- Needed: 20,000 a year, one for each 1U patch panel, to close its top and back over the wiring. It comes off with a screwdriver and must be earthed.
- Datum: front of the panel's face, its lower edge, centreline; mm.
- Tray walls: 436 over the outside, tops 40.65 high, level back to 73.
- Face: its upper flange has a bare zinc underside 42.15 high and reaches 14.5 back.
- Stops: two tabs, 202 to 218 left and right, 8 to 37 high, rear faces 3.0 back.
- Shelf: bare zinc, 17 high, with tapped M3 holes at ±207, 82 back.
- Cables leave over the shelf in two groups, 44 to 164 left and right. Clamps there stand up to 8.3 above the shelf; an earth stud at -186, 82 back, stands 6.5 above it.
- Sockets below the front edge: tops 25.3 high.
- Load: a hand leaning with 100 N.
- Room: 450 wide, 43.65 high.

A cover that slides in from the rear can hook under the face's flange, so two screws at the back are enough. I make it of 1 mm galvanised steel, stamped, bent and powder coated, with the contact spots masked.

- **Front rib.** The edge is folded down 14 and meets the tabs. A 100 N hand behind the flange puts 84 on it: 9,100 N mm over the 433 span. With 25 mm of the top, the rib has about 54 mm³, so 168 MPa, below yield. It clears the sockets by 2.3.
- **Dimples.** Two, 0.5 high, touch the bare flange and earth the front edge.
- **Lips.** 6 deep, with 0.8 to the tray's walls for paint and bending error.
- **Back.** It stands on three feet on the shelf. Between them are two openings, 159 wide and 10 high, which pass over clamps and stud as the cover slides.
- **Screw slots.** 4.6 long, so the rib, not the screws, sets the position.

CAD program (FreeCAD, mm):

```python
"""Cover."""

import FreeCAD as App
import Part
from FreeCAD import Vector
import math

FACE_H = 43.65
FACE_T = 1.5
FLANGE_D = 14.5
TRAY_W = 436
TRAY_T = 1.5
RISER_Y, SHELF_Z = 70, 17
SHELF_Y = 82
COVER_T, COVER_D, LIP_H, LIP_GAP = 1, 75, 6, 0.8
DIMPLE_D, DIMPLE_H, DIMPLES = 3, 0.5, [(-73, 11), (73, 11)]  # they bear on bare zinc under the front panel's flange
COVER_W, COVER_Z = TRAY_W + 2 * (LIP_GAP + COVER_T), FACE_H - FACE_T - DIMPLE_H
WALL_Z, LIP_Y = COVER_Z - COVER_T, FLANGE_D + 0.5
BACK_W, CABLE_GAP, FOOT_W, MIDDLE_FOOT_W, FOOT_END = 430, 10, 16, 80, 88
COVER_Y, RIB_H = FACE_T + TRAY_T, 14  # the front edge is folded down for stiffness and stops against the weld tabs
FOOT_X, M3_CLEAR, FOOT_SLOT = (BACK_W - FOOT_W) / 2, 3.4, 4.6
OPENING_W, OPENING_X = (BACK_W - MIDDLE_FOOT_W) / 2 - FOOT_W, (BACK_W + MIDDLE_FOOT_W) / 4 - FOOT_W / 2

t, side = COVER_T, COVER_W / 2


def bent_face(corners):
    """Face with right-angled corners, each given as a point and its bend radius."""
    points = [Vector(*point) for point, radius in corners]
    edges = []
    last = points[0]  # the first corner is sharp
    for i in range(1, len(points)):
        point, radius = points[i], corners[i][1]
        if radius:
            back_dir = (points[i - 1] - point).normalize()
            next_dir = (points[(i + 1) % len(points)] - point).normalize()
            start, end = point + back_dir * radius, point + next_dir * radius
            middle = point + (back_dir + next_dir) * (radius * (1 - math.sqrt(0.5)))
            edges.append(Part.LineSegment(last, start).toShape())
            edges.append(Part.Arc(start, middle, end).toShape())
            last = end
        else:
            edges.append(Part.LineSegment(last, point).toShape())
            last = point
    edges.append(Part.LineSegment(last, points[0]).toShape())
    return Part.Face(Part.Wire(edges))


# top, with lips outside the tray's walls
cover = bent_face([
    ((-side, LIP_Y, COVER_Z - LIP_H), 0),
    ((-side, LIP_Y, COVER_Z), 2 * t),
    ((side, LIP_Y, COVER_Z), 2 * t),
    ((side, LIP_Y, COVER_Z - LIP_H), 0),
    ((side - t, LIP_Y, COVER_Z - LIP_H), 0),
    ((side - t, LIP_Y, WALL_Z), t),
    ((-side + t, LIP_Y, WALL_Z), t),
    ((-side + t, LIP_Y, COVER_Z - LIP_H), 0),
]).extrude(Vector(0, COVER_D - 2 * t - LIP_Y, 0))

# tongue under the front panel's flange
tongue = Part.makeBox(
    COVER_W - 4 * t, LIP_Y - COVER_Y - 2 * t, t, Vector(-side + 2 * t, COVER_Y + 2 * t, WALL_Z)
)

# front rib
rib = bent_face([
    ((-BACK_W / 2, COVER_Y, COVER_Z - RIB_H), 0),
    ((-BACK_W / 2, COVER_Y, COVER_Z), 2 * t),
    ((-BACK_W / 2, LIP_Y, COVER_Z), 0),
    ((-BACK_W / 2, LIP_Y, WALL_Z), 0),
    ((-BACK_W / 2, COVER_Y + t, WALL_Z), t),
    ((-BACK_W / 2, COVER_Y + t, COVER_Z - RIB_H), 0),
]).extrude(Vector(BACK_W, 0, 0))

# back, with a foot at each end and one between the banks
back = bent_face([
    ((-BACK_W / 2, COVER_D - 3 * t, COVER_Z), 0),
    ((-BACK_W / 2, COVER_D, COVER_Z), 2 * t),
    ((-BACK_W / 2, COVER_D, SHELF_Z + t), t),
    ((-BACK_W / 2, FOOT_END, SHELF_Z + t), 0),
    ((-BACK_W / 2, FOOT_END, SHELF_Z), 0),
    ((-BACK_W / 2, COVER_D - t, SHELF_Z), 2 * t),
    ((-BACK_W / 2, COVER_D - t, WALL_Z), t),
    ((-BACK_W / 2, COVER_D - 3 * t, WALL_Z), 0),
]).extrude(Vector(BACK_W, 0, 0))

# a way in for each bank's cables
openings = []
for x in (-OPENING_X, OPENING_X):
    opening = Part.makeBox(
        OPENING_W, FOOT_END - RISER_Y, 2 * CABLE_GAP, Vector(x - OPENING_W / 2, RISER_Y, SHELF_Z - CABLE_GAP)
    )
    along_y = [e for e in opening.Edges if abs(e.Vertexes[0].Y - e.Vertexes[1].Y) > 1]
    openings.append(opening.makeFillet(2, along_y))

slots = []
r, half = M3_CLEAR / 2, (FOOT_SLOT - M3_CLEAR) / 2
for x in (-FOOT_X, FOOT_X):
    a = Vector(x + r, SHELF_Y - half, SHELF_Z)
    b = Vector(x + r, SHELF_Y + half, SHELF_Z)
    c = Vector(x - r, SHELF_Y + half, SHELF_Z)
    d = Vector(x - r, SHELF_Y - half, SHELF_Z)
    outline = Part.Wire([
        Part.LineSegment(a, b).toShape(),
        Part.Arc(b, Vector(x, SHELF_Y + FOOT_SLOT / 2, SHELF_Z), c).toShape(),
        Part.LineSegment(c, d).toShape(),
        Part.Arc(d, Vector(x, SHELF_Y - FOOT_SLOT / 2, SHELF_Z), a).toShape(),
    ])
    slots.append(Part.Face(outline).extrude(Vector(0, 0, t)))


def dimples(z):
    return [
        Part.makeCone(DIMPLE_D / 2 + DIMPLE_H, DIMPLE_D / 2, DIMPLE_H, Vector(x, y, z)) for x, y in DIMPLES
    ]


result = (
    cover.multiFuse([tongue, rib, back])
    .removeSplitter()
    .cut(openings + slots)
    .multiFuse(dimples(COVER_Z))
    .cut(dimples(WALL_Z))
    .removeSplitter()
)
Part.show(result)
```
